- Front cover of a drone's fuselage. Keeps rain off the power electronics (IP45, −20 to 50 °C), holds a camera and admits cooling air.
- Datum: x forward, z up from the deck, y = 0 in the middle.
- Bulkhead behind: 120 × 80 mm, front face at x = 54, with 1.5 mm foam to be squeezed to 1. Pads at x = 50.8, y ±51, z 10 and 70 take 2.2 mm thread-forming screws from behind, with 4.9 mm left for thread.
- Deck at z = 0 and tray at z = 80 each carry a coaming 4 mm high: front at x = 102.4, half width 26.7 there and 33.4 at x = 55. The 1.5 mm foam round it is squeezed to 1.
- The shell slides on from the front, over plugged leads that reach x = 97.
- Power board on the bulkhead: 90 mm wide, 64 high, middle at y = 0, z = 40, front face at x = 57.6.
- Camera: axis z = 23, barrel Ø15 reaching 14 mm ahead of its ears, ear holes 36 mm apart.
- Air feeds a Ø22 duct through a 68 × 28 × 3 mm filter.
- 20,000 a year.

The shell slides on from the front, so it is a box open to the rear, and every wall tapers forward. That also lets it leave a mould along x. PC-ABS, 1.8 mm thick, suits an outdoor cover at this volume, in a UV-stabilised grade: the plain one turns brittle in sunlight.

Four posts reach back to the bulkhead's pads. They stop the shell with its rim at x = 55, so the foam is always squeezed to 1 mm, however hard the screws are driven.

Floor and roof have notches, open to the rear, that pass the coamings. Their flanks taper by 8°, so the foam is squeezed only over the last 3.6 mm of travel and hardly rubs.

The front wall stands at x = 120, with a 4 mm bezel round the lens. Two bosses at x = 110 then bring the barrel flush with the bezel. The hole leaves a gap of 0.15 mm all round, which would let a jet of water in, so the barrel goes in with a bead of neutral silicone round it; the acetic kind would give off acid beside the camera's board. Above the bezel, five slots of 60 × 2.4 mm open 714 mm², nearly twice the duct's 380, which leaves something for the filter's resistance.

With only the filter behind them, these slots would miss IP45. Its water jet strikes at 6.7 m/s, or 22 kPa, which no air filter holds back, and the power board stands straight behind; a 1 mm wire gets through the foam too. So the filter lies in a trough moulded onto the front wall, 72 mm wide, closed below and, up to the roof, at the sides. It is open to the rear, at x = 101, so it leaves the mould with the rest. Slots and filter have their middle at z = 54, as low as the bezel lets the trough go: the trough's back can then rise over the highest slot and still leave 8 mm for the air under the upper coaming.

Two pieces, asked of the filter's designer, are bonded into the trough from behind. The first is a stainless steel mesh with 0.8 mm openings, 72 × 37 mm, which fills the trough up to the roof right behind the filter. The second is a PC-ABS baffle, 1.2 mm thick. Its back, 74.4 mm wide, closes the trough's end from z = 38.6 to 68, and clears the leads by 2.8 mm. A jet that strikes the back also spreads upward along it, so its top edge turns 2 mm forward. A jet from below would still shoot over that edge, so a lip, joined to the back by two webs, hangs from the roof 7 mm in front of the edge, down to z = 56. To pass under the lip and over the back, a jet would have to rise at 60°, and slots 2.4 mm high in a 1.8 mm wall let in none steeper than 53°. The air's narrowest way, between lip and edge, is 7 mm by 72 less the two webs, or 69.6 × 7 = 487 mm², still more than the duct's 380, and the water runs back out of the lowest slot. That slot begins 3 mm above the trough's floor, so up to 4 cm³ stay behind until the nose is tipped down. This must be done before a wet drone is laid on its back, or the rest can run past the baffle to the electronics. A jet test must still show that no spray gets over.

The model, in build123d:

```python
"""Nose shell."""

import math
from build123d import *

def tan(degrees):
    return math.tan(math.radians(degrees))


def both_sides(half):
    """Points on the left, and their mirror images on the right."""
    return [*half, *[(p[0], -p[1], *p[2:]) for p in reversed(half) if p[1]]]


WALL = 1.8  # moulded shells
CORNER_R, RIB_ROOT_R = WALL / 2, 0.6  # inside corners of mouldings: between walls, and at the roots of ribs and bosses
PILOT, BOSS_D = 1.75, 4.8  # for the 2.2 thread-forming screw
SEAL_GAP = 1
BAY_H = 80
BULKHEAD_X, PLATE_T, WEB_T = 51, 6, 1.6  # the bulkhead's middle, its thickness and that of its web
NOSE_SCREWS, NOSE_SCREW_SINK = [(y, z) for y in (51, -51) for z in (10, 70)], 1.2
COAMING_H = 4
NOSE_NOTCH = (103.4, 27.6, 9)
NOTCH_TAPER = 8
NOSE_ROWS = [(BULKHEAD_X + PLATE_T / 2 + SEAL_GAP, 59.7, 59.7, 0.2, 79.8), (82, 58.5, 59.1, 0.7, 79.3), (120, 35, 47, 1.6, 78.4)]
PILOT_CAMERA_Z, PILOT_BEZEL_D, PILOT_LENS_D, PILOT_EARS, PILOT_SEAT = 23, 30, 15, 18, 110
LOUVRES = 5
LOUVRE = (60, 2.4)
LOUVRE_PITCH = 5
LOUVRE_Z = 54
TROUGH_HALF, TROUGH_Z, TROUGH_T, TROUGH_END = 36, 39.8, 1.4, 101  # round the air filter: half width and floor inside, thickness, rear end
UP = (Align.CENTER, Align.CENTER, Align.MIN)
CUT = Mode.SUBTRACT


def sketch(corners, on=Plane.XY, inset=0):
    """A face within corners (x, y) or (x, y, radius). inset moves every edge inward."""
    points = [Vector(c[0], c[1]) for c in corners]
    hand = math.copysign(1, sum(a.cross(b).Z for a, b in zip(points, points[1:] + points[:1])))
    turns = []
    for k, corner in enumerate(corners):
        come, go = (points[k] - points[k - 1]).normalized(), (points[(k + 1) % len(points)] - points[k]).normalized()
        bend = math.atan2(come.cross(go).Z, come.dot(go))
        left = Vector(0, 0, 1).cross(come + go).normalized()
        tip = points[k] + left * (hand * inset / math.cos(bend / 2))
        if len(corner) > 2 and corner[2]:
            radius = max(corner[2] - inset * hand * math.copysign(1, bend), min(corner[2], 0.5))
            run = radius * abs(math.tan(bend / 2))
            turns.append([tip - come * run, tip + left * math.copysign(radius / math.cos(bend / 2) - radius, bend), tip + go * run])
        else:
            turns.append([tip])
    edges = []
    for turn, following in zip(turns, turns[1:] + turns[:1]):
        if len(turn) == 3:
            edges.append(Edge.make_three_point_arc(*turn))
        if (following[0] - turn[-1]).length > 1e-5:
            edges.append(Edge.make_line(turn[-1], following[0]))
    return on * Face(Wire(edges))


def prism(corners, start, end, on=Plane.XY, mode=Mode.ADD):
    """Extrudes an outline between two heights over a plane."""
    return extrude(sketch(corners, on.offset(start)), end - start, dir=on.z_dir, mode=mode)


def pegs(places, d, start, end, draft=0, on=Plane.XY, mode=Mode.ADD):
    """Round bosses, d across at start, narrowing toward end."""
    tip = d / 2 - abs(end - start) * tan(draft)
    with Locations(*[Plane(on.from_local_coords((x, y, start)), x_dir=on.x_dir, z_dir=on.z_dir * (end - start)) for x, y in places]):
        if draft:
            Cone(d / 2, tip, abs(end - start), rotation=(0, 0, 37), align=UP, mode=mode)
        else:
            Cylinder(d / 2, abs(end - start), rotation=(0, 0, 37), align=UP, mode=mode)


def holes(places, d, start, end, draft=0, on=Plane.XY):
    pegs(places, d, start, end, draft, on, CUT)


def rim(part, height, on=Plane.XY):
    """The edges that lie at one height over a plane."""
    return [e for e in part.edges() if all(abs(on.to_local_coords(e @ t).Z - height) < 1e-3 for t in (0, 0.3, 0.7))]


def blend(part, radius):
    """Rounds the corners in which the last feature meets the part."""
    fillet(part.edges(Select.NEW), radius)


FORE = Plane.YZ  # sketches in (y, z), heights along x


def notch_half(x):
    return NOSE_NOTCH[1] + (NOSE_NOTCH[0] - x) * tan(NOTCH_TAPER)


NOTCH_PLAN = both_sides([NOSE_NOTCH, (BULKHEAD_X - PLATE_T, notch_half(BULKHEAD_X - PLATE_T))])


def nose_sections(wall):
    faces = []
    for k, (x, below, above, floor, roof) in enumerate(NOSE_ROWS):
        back = wall * (0, 0.2, 1)[k]  # keeps the wall even where the cheeks slope
        wider = 0.3 * wall * (k == 2)
        faces.append(sketch([(below + wider, floor, 7), (above + wider, roof, 5), (-above - wider, roof, 5), (-below - wider, floor, 7)], FORE.offset(x - back), wall))
    return faces


tip, web, eye = NOSE_ROWS[-1][0], BULKHEAD_X - PLATE_T / 2 + WEB_T + NOSE_SCREW_SINK, [(0, PILOT_CAMERA_Z)]
ears = [(side * PILOT_EARS, PILOT_CAMERA_Z) for side in (1, -1)]
edge, under, top = TROUGH_HALF + TROUGH_T, TROUGH_Z - TROUGH_T, NOSE_ROWS[-1][4] - WALL / 2  # the trough's sides end within the roof
trough = [(TROUGH_HALF, top), (edge, top), (edge, under, RIB_ROOT_R + TROUGH_T), (-edge, under, RIB_ROOT_R + TROUGH_T), (-edge, top),
          (-TROUGH_HALF, top), (-TROUGH_HALF, TROUGH_Z, RIB_ROOT_R), (TROUGH_HALF, TROUGH_Z, RIB_ROOT_R)]
with BuildPart() as posts:
    pegs(NOSE_SCREWS, BOSS_D - 0.4, web, tip, -0.55, FORE)
    loft([nose_sections(WALL / 2)[0].moved(Pos(-PLATE_T, 0, 0)), *nose_sections(WALL / 2)[1:]], ruled=True, mode=Mode.INTERSECT)
with BuildPart() as room:
    loft(nose_sections(WALL), ruled=True)
    pegs(eye, PILOT_BEZEL_D - 2, tip - WALL, tip + 4 - WALL, 35, FORE)
    fillet(rim(room, tip - WALL, FORE) + rim(room, tip + 4 - WALL, FORE), CORNER_R)
with BuildPart() as nose:
    loft(nose_sections(0), ruled=True)
    fillet(rim(nose, tip, FORE), 2.5)
    pegs(eye, PILOT_BEZEL_D, tip, tip + 4, 35, FORE)
    fillet(nose.edges(Select.LAST).filter_by(GeomType.CIRCLE).sort_by(Axis.X)[0], CORNER_R)
    add(room.part, mode=CUT)
    holes(eye, PILOT_LENS_D + 0.3, tip, tip + 4, on=FORE)  # a bead of neutral silicone seals the barrel
    add(posts.part)
    holes(NOSE_SCREWS, PILOT, web, web + 8, on=FORE)
    pegs(ears, BOSS_D, PILOT_SEAT, tip - 1, -1, FORE)
    blend(nose, RIB_ROOT_R)
    holes(ears, PILOT, PILOT_SEAT, PILOT_SEAT + 7, on=FORE)
    with BuildSketch(FORE.offset(tip)):
        with Locations((0, LOUVRE_Z)), GridLocations(0, LOUVRE_PITCH, 1, LOUVRES):
            SlotOverall(*LOUVRE)
    extrude(amount=-WALL, mode=CUT)
    # the trough holds filter, mesh and baffle, and leads a jet's water back to the slots
    loft([sketch(trough, FORE.offset(TROUGH_END), (tip - TROUGH_END) * tan(0.55)), sketch(trough, FORE.offset(tip - WALL / 2))], ruled=True)
    for z in (0, BAY_H - COAMING_H):  # open to the rear, so that it slides on over the plugged harness
        prism(NOTCH_PLAN, z, z + COAMING_H, mode=CUT)

result = nose.part
```
